When a hoist's lifting bar comes up too far, it must push something that stops the motor. This is that piece. It hangs under the hoist's base. Sizes from the base's underside and the tape's middle, x along the rail.
- It slides on two shoulder screws, 5.96 mm, at x = ±30. Their heads are 25 mm down, and springs of 13 outside and 11 inside push it onto them.
- A fixed tape guide, 26 along x by 38 by 33.5 deep, stands in the middle.
- The tape, 25 × 1.2, leaves it up to 15° off plumb along x and 12° across.
- The bar's round swivel, 42 mm, pushes up from below, sometimes aslant.
- At rest it holds in a switch plunger by 1.7 mm. The plunger points up at x = −54, its free tip 11.3 down.
- Travel is 8 mm, then a firm stop.
- The housing's floor lies 32.9 to 36.2 down. The piece reaches out through its opening, 38.4 along x by 50.4, and must still stand out of it when fully raised, so that the swivel never pushes on the housing.
- 400 a year, for indoor use.

Skewed pushes are the difficulty. A 3 mm plate with 6.3 mm holes could tilt 0.34 / 3, or 6.5°, and jam. So each hole runs up through a sleeve, 17 mm long in all, which cuts the tilt to little over 1° before draft. The sleeves are 10.5 mm outside and fit within the springs. They also meet the base after 25 − 17 = 8 mm, together with two ribs, and so end the travel.

Round the tape guide the plate drops into a mouth, 36 by 48 and 20 deep. Fully raised, its floor still clears the guide by 0.5 mm, and its underside, 37 mm down, still stands 0.8 mm out of the housing. That is enough only for a level swivel. When it leans 15° along x with the tape, its rim reaches at least 4 mm past the mouth's edge, and so lies 4 × tan 15° = 1.1 mm or more above it: it pushes on the housing before the plate meets its stop. The mouth must become 22 mm deep, to stand out 2.8 mm; the tape still clears its slot. The floor's slot, 20 by 36, lets the tape swing but not the swivel through.

A raised wing reaches over the switch and holds its plunger down until the plate lifts.

Acetal slides dry on the screws. All these forms come from one mould, with 0.5 to 1° of draft; only the floor's slot, 3 mm deep, is straight. One hole is a slot, so the pitch needn't be exact.

The part in build123d (millimetres):

```python
"""Limit plate. The mouth round the fairlead. Its wing holds the upper limit switch in, and lets it go when the swivel lifts the plate; once its plunger is fully out, 6.3 mm are left to stop in.
Two sleeves keep it level when the swivel meets it aslant.
Drawn with z = 0 at the plate's underside, which at rest is 25 below the base's. SIDE_FOOT and the height in TOP_SWITCH count from the rail's underside."""

from build123d import *

SHEET_T = 4.76
SIDE_FOOT = -215
SWITCH = (27.8, 15.9, 10.3)
PLUNGER_OUT = 2.5
TOP_SWITCH = (-63, -241.5, 0)
TOP_PRESSED = 1.7
MOUTH = (36, 48)
MOUTH_SLOT = (20, 36)
MOUTH_DROP = 20
LIMIT_WING = (17, 8)
LIMIT_PLATE, LIMIT_T, LIMIT_GUIDES, LIMIT_SCREW, LIMIT_TRAVEL, LIMIT_STOPS = (84, 62), 3, (-30, 30), 25, 8, (-25, 25)
LIMIT_SLEEVE = 10.5  # the limit plate's long guides on its two shoulder screws, inside the springs
BASE_Z = SIDE_FOOT - SHEET_T
LIMIT_Z = BASE_Z - LIMIT_SCREW
WING_Z = TOP_SWITCH[1] + SWITCH[1] / 2 + PLUNGER_OUT - TOP_PRESSED - LIMIT_Z  # its underside, above the limit plate's


def wing_block(inset, height):
    """The limit plate's wing as a solid, or the room under it."""
    with BuildPart() as block:
        with BuildSketch():
            with Locations((1 - LIMIT_PLATE[0] / 2 - inset, 0)):
                Rectangle(LIMIT_WING[0] + inset, LIMIT_WING[1] + 2 * inset, align=(Align.MAX, Align.CENTER))
        extrude(amount=height, taper=1)
    return block.part


with BuildPart() as plate:
    with BuildSketch():
        RectangleRounded(*LIMIT_PLATE, 5)
    extrude(amount=LIMIT_T, taper=1)
    with BuildSketch():
        RectangleRounded(*MOUTH, 6)
    extrude(amount=-MOUTH_DROP, taper=1)
    with BuildSketch(Plane.XY.offset(LIMIT_T)):
        RectangleRounded(MOUTH[0] - 2 * LIMIT_T, MOUTH[1] - 2 * LIMIT_T, 3)
    extrude(amount=-MOUTH_DROP, taper=1, mode=Mode.SUBTRACT)
    with BuildSketch(Plane.XY.offset(LIMIT_T)):
        with Locations(*[(0, y) for y in LIMIT_STOPS]):
            RectangleRounded(12, 3.4, 1)
        with Locations(*[(x, 0) for x in LIMIT_GUIDES]):
            Circle(LIMIT_SLEEVE / 2)
    extrude(amount=LIMIT_SCREW - LIMIT_TRAVEL - LIMIT_T, taper=0.8)
    add(wing_block(0, WING_Z + LIMIT_T))
    add(wing_block(LIMIT_T, WING_Z), mode=Mode.SUBTRACT)
    with BuildSketch(Plane.XY.offset(-MOUTH_DROP)):
        RectangleRounded(*MOUTH_SLOT, 2)
    extrude(amount=LIMIT_T, mode=Mode.SUBTRACT)
    with BuildSketch():  # a hole and a slot, so that their pitch needn't be exact
        with Locations((LIMIT_GUIDES[0], 0)):
            Circle(3.15)
        with Locations((LIMIT_GUIDES[1], 0)):
            SlotOverall(7.1, 6.3)
    extrude(amount=LIMIT_SCREW - LIMIT_TRAVEL, taper=-0.5, mode=Mode.SUBTRACT)

result = plate.part
```
